- Plain bearing for a track wheel of a seabed crawler.
- The wheel is 50 wide with a 50 bore, in polyethylene or aluminium.
- The fixed stainless axle is 29.8 in diameter.
- Two fixed stainless faces, 60 apart, hold the wheel endways. The inner one is a washer of 56 outside diameter, the outer one a disc of 55.
- The belt pushes the wheel outward with up to 1.5 kN.
- Radial load: 7 kN at peak drive on the worst wheels, at 21.5 rpm. A stone in the belt can raise it to 12.5 kN for a moment.
- Silt must stay out and grease in. Standard 30 × 40 × 7 shaft seals are to be used.
- 80 a year.

Acetal slides on stainless steel, does not rust and swells little in water. At 80 a year it is turned from bar.

The bore is 30, for 0.2 of clearance, and 43 mm long between the seals. Pressed into an aluminium wheel, a plain body would close the bore by about 0.08 and leave only 0.12. The knurl squeezes it further, in a polyethylene wheel too, so every bush is reamed to 30 again after pressing, before its seals go in. At 7 kN it bears 7,000 / (30 × 43) = 5.4 MPa at 0.03 m/s. That relies on the grease, so wear is to be tested. Each end has a 40 mm recess, 8 deep, for a seal whose lip faces the silt.

A 60 mm flange, 4.6 thick, lies on the wheel's outer face. Outward thrust passes straight through it to the disc, at 1.3 MPa, and the press fit carries none of it. The body is 0.08 oversize for the wheel's bore. From 20 °C down to water at 4 °C it shrinks 0.07 more than an aluminium wheel's bore, and a polyethylene wheel creeps, so the press fit alone can't be trusted to keep the wheel from turning on the bush. So the body has a straight knurl of 1.6 pitch from 10 to 30 mm behind the flange, 50.4 over its crests, to grip the wheel's bore. It rises over 1 mm at each end, so that the wheel's edge squeezes the crests and doesn't shave them off.

The overall length of 59.2 leaves 0.8 of end play between the fixed faces.

The model, in build123d:

```python
"""Wheel bush."""

import math
from typing import NamedTuple
from build123d import *

class Turning(NamedTuple):
    """A round piece along z. Steps and bores follow each other from start as (diameter, end); grooves are (diameter, from, to)."""
    start: float
    steps: list
    bores: list = ()
    grooves: list = ()
    lead: float = 0.5


RUN_OUT = 3  # pitches drilled beyond a blind thread
WHEEL_W = 50
BUSH_D = 50
AXLE_D = 30
WHEEL_SEAL, BUSH_FROM, BUSH_TO = (AXLE_D, 40, 7), -4.6, WHEEL_W + 4.6  # DIN 3760: shaft, bore, width
WHEEL_SEAL_ATS = (BUSH_FROM + WHEEL_SEAL[2] + 1, BUSH_TO - WHEEL_SEAL[2] - 1)
BUSH_KNURL, KNURL_D = (10, 30), BUSH_D + 0.4  # from and to, and over its crests, which are crushed in the wheel's bore
KNURL_GROOVES, KNURL_DEPTH = 98, 0.5  # a pitch of 1.6
BUSH = Turning(BUSH_FROM, [(60, 0), (BUSH_D + 0.08, BUSH_KNURL[0]), (KNURL_D, BUSH_KNURL[1]), (BUSH_D + 0.08, BUSH_TO)], [(WHEEL_SEAL[1], WHEEL_SEAL_ATS[0]), (AXLE_D, WHEEL_SEAL_ATS[1]), (WHEEL_SEAL[1], BUSH_TO)])


def flank(turning, inside=False):
    """The outer or inner line of a turned piece as (radius, z), with a lead-in on each edge that stands out; a slight step is a ramp."""
    rows, way = (turning.bores or [(0, turning.steps[-1][1])], -1) if inside else (turning.steps, 1)
    points, start = [], turning.start
    for k, (d, end) in enumerate(rows):
        for z, other, inward in ((start, k - 1, 1), (end, k + 1, -1)):
            rise = way * (d - rows[other][0]) / 2 if 0 <= other < len(rows) else math.inf
            lead = min(turning.lead, rise / 2) if d and rise > 0 else 0
            if lead and rise < 0.6:
                points.append((d / 2, z + inward))
            else:
                points += [(d / 2 - way * lead, z), (d / 2, z + inward * lead)][::inward] if lead else [(d / 2, z)]
        start = end
    return points


def half_section(turning):
    with BuildSketch(Plane.XZ) as section:
        Polygon(*flank(turning), *reversed(flank(turning, True)), align=None)
        for d, start, end in turning.grooves:
            with Locations((d / 2, start)):
                Rectangle(10, end - start, align=Align.MIN, mode=Mode.SUBTRACT)
    return section.sketch


def tap_drill(hole):
    return round(hole.d - hole.pitch + 0.001, 1)


def hole_shape(hole):
    r, core, point = hole.d / 2, tap_drill(hole) / 2, hole.depth + RUN_OUT * hole.pitch
    mouth = [(hole.sink / 2, 0), (r, hole.sink / 2 - r)] if hole.sink else [(r, 0)]
    bottom = [(core, hole.depth), (core, point), (0, point + core / math.tan(math.radians(59)))] if hole.pitch and hole.blind else [(0, hole.depth)]
    with BuildPart() as shape:
        with BuildSketch(Plane.XZ):
            Polygon((0, 0), *mouth, (r, hole.depth), *bottom, align=None)
        revolve(axis=Axis.Z)
    return Plane(hole.at, z_dir=hole.along) * shape.part


def drill(holes):
    if holes:
        add([hole_shape(hole) for hole in holes], mode=Mode.SUBTRACT)


def key_seat(key):
    with BuildSketch(Plane.YZ.offset(key.floor)) as seat:
        with Locations((0, key.z)):
            SlotOverall(key.length, key.w, rotation=90)
    return seat.sketch


turning = BUSH
holes = ()
keys = ()

with BuildPart() as piece:
    revolve(half_section(turning), Axis.Z)
    for key in keys:
        extrude(key_seat(key), key.h, mode=Mode.SUBTRACT)
    drill(holes)
    with BuildSketch(Plane.XY.offset(BUSH_KNURL[0])):
        with PolarLocations(KNURL_D / 2, KNURL_GROOVES):
            Polygon((-KNURL_DEPTH, 0), (0.1, -KNURL_DEPTH - 0.1), (0.1, KNURL_DEPTH + 0.1), align=None)
    extrude(amount=BUSH_KNURL[1] - BUSH_KNURL[0], mode=Mode.SUBTRACT)

result = piece.part
```
